A torch cleaning station hangs on the front of a portal's hollow leg. It needs a mounting on the leg's 10 mm steel wall, which can't be reached from behind.

- The cleaner's foot is 220 x 130 mm and 12 mm thick.
- The leg's front is 500 mm wide, and the foot's centre is 135 mm left of its middle. A corner seam of the leg runs 10 mm in from the left edge.
- From the foot's centre, its four 9 mm holes are at x = −90 and −30, y = ±42. They take M8 x 25 screws.
- The cleaner weighs 28 kg. Its centre of mass is up to 250 mm to the right of the foot's centre, 500 mm above it and 100 mm out from the wall.
- The leg travels and stops with it, square to this wall; the air carries spatter and dust.
- The cleaner is replaced from the front with ordinary keys.
- 20 a year.

A 10 mm wall would give an M8 screw only 10 mm of thread, and drilling it would open the leg to dust. A separate pad welded on the outside avoids both.

It is laser-cut from 15 mm S235, then drilled and tapped M8. The screws enter 25 − 12 = 13 mm, so they stop short of the wall.

The outline copies the foot, 220 x 130 mm, which supports it everywhere and leaves the whole edge for a weld. On the left, only 250 − 135 − 110 = 5 mm of wall lies beyond the pad, so the fillet there is kept to a 4 mm leg. The leg's corner seam runs under that side, and is ground flush first.

The screws sit to the left, so the weight acts 310 mm from the middle of their pattern. That twist is 275 N x 0.31 m = 85 N·m. Shared by four screws 52 mm from the middle, it is about 410 N each, small for M8.

A stop can also tip the cleaner off the wall. Even at 1 g that is 275 N x 0.565 m about the foot's lower edge, and the weight adds 275 N x 0.1 m: 183 N·m in all. The two upper screws, 107 mm above that edge, take about 850 N each, which is still small.

The model, in build123d:

```python
"""Cleaner pad."""

from build123d import *

def grid(xs, ys):
    return [(x, y) for x in xs for y in ys]


def both(*sizes):
    return [side * size for size in sizes for side in (-1, 1)]


CLEANER_PAD = (220, 130, 15)
CLEANER_SCREWS = grid((-90, -30), both(42))
DOWN = (Align.CENTER, Align.CENTER, Align.MAX)


def lift(points, z):
    return [(x, y, z) for x, y in points]


def sink(diameter, depth):
    """A flat-bottomed hole down from each active location."""
    Cylinder(diameter / 2, depth, align=DOWN, mode=Mode.SUBTRACT)


outline = CLEANER_PAD[:2]
thickness = CLEANER_PAD[2]
holes = [(8, CLEANER_SCREWS)]
windows = ()
slots = ()

with BuildPart() as part:
    with BuildSketch():
        if len(outline) == 2:
            Rectangle(*outline)
        else:
            area = sum(a[0] * b[1] - a[1] * b[0] for a, b in zip(outline, [*outline[1:], outline[0]]))
            Polygon(*(outline if area > 0 else outline[::-1]), align=None)
        for size, points in windows:
            with Locations(*points):
                RectangleRounded(*size, mode=Mode.SUBTRACT)
        for width, travel, angle, points in slots:
            with Locations(*points):
                SlotCenterToCenter(travel, width, rotation=angle, mode=Mode.SUBTRACT)
    extrude(amount=thickness)
    for diameter, points in holes:
        with Locations(*lift(points, thickness)):
            sink(diameter, thickness)

result = part.part
```
